An air gripper on a teaching robot has two jaws that close on blocks about 100 mm wide. Each jaw needs an extension that reaches the block.

Datum: the lower end of the jaw, on its outer face. Two M5 threads, 9 mm deep, lie 8 mm above that end, 9 mm either side of the centre line. The jaw is 14 mm thick and 54 mm wide. A rubber pad, 29 × 23 mm and 2 mm thick, will be glued on. Its gripping face must lie 5 mm inward of the jaw's outer face, centred 13 mm below the jaw's end.

The grip is 45 N, 54 N at most, and pushes the extension outward. Blocks get knocked against it by learners. Keep it light, since it counts as payload, and dark, so that cameras see the block. With two to a robot, we need 800 a year.

The pad must sit 5 mm inside the face that the part is screwed to. So the piece is a stepped plate: 4 mm thick against the jaw, and 7 mm below it, where the extra 3 mm reach inward under the jaw's end. With the 2 mm pad that makes the 5 mm. The step also locates the plate against the jaw.

It is 30 mm wide and 42 mm high, which leaves a small border round the pad. The weakest section is at the two 5.5 mm holes, 21 mm above the pad's centre: 54 × 21 / (19 × 4² / 6) = 22 N/mm², little for 6061-T6, with plenty left for knocks.

Flat bar and two milling set-ups suit so simple a shape. Black anodising gives the dark, hard surface.

CAD program (CadQuery, mm):

```python
"""Finger of the right jaw. X points outward and Z up; the brief's datum, the lower end of the jaw on its outer face, lies at (48, 0, -69)."""

import cadquery as cq

CLEAR = {3: 3.4, 4: 4.5, 5: 5.5, 6: 6.6, 8: 9, 10: 11, 16: 18}

JAW_X = 34
JAW_T = 14
JAW_UNDER = -69
FINGER_W, FINGER_PLATE, FINGER_T, FINGER_TOP, FINGER_TIP = 30, 4, 7, -52, -94
FINGER_FACE = JAW_X + JAW_T + FINGER_PLATE

finger_step = cq.Workplane(origin=(FINGER_FACE - FINGER_T, 0, JAW_UNDER)).box(
    FINGER_T - FINGER_PLATE, FINGER_W + 20, 32, centered=(False, True, False)
)

finger = (
    cq.Workplane("YZ", origin=(FINGER_FACE, 0, (FINGER_TOP + FINGER_TIP) / 2))
    .rect(FINGER_W, FINGER_TOP - FINGER_TIP)
    .extrude(-FINGER_T)
    .edges("|X")
    .fillet(3)
    .cut(finger_step)
    .copyWorkplane(cq.Workplane("YZ", origin=(FINGER_FACE, 0, -61)))
    .rarray(18, 1, 2, 1)
    .hole(CLEAR[5])
)

result = finger
```
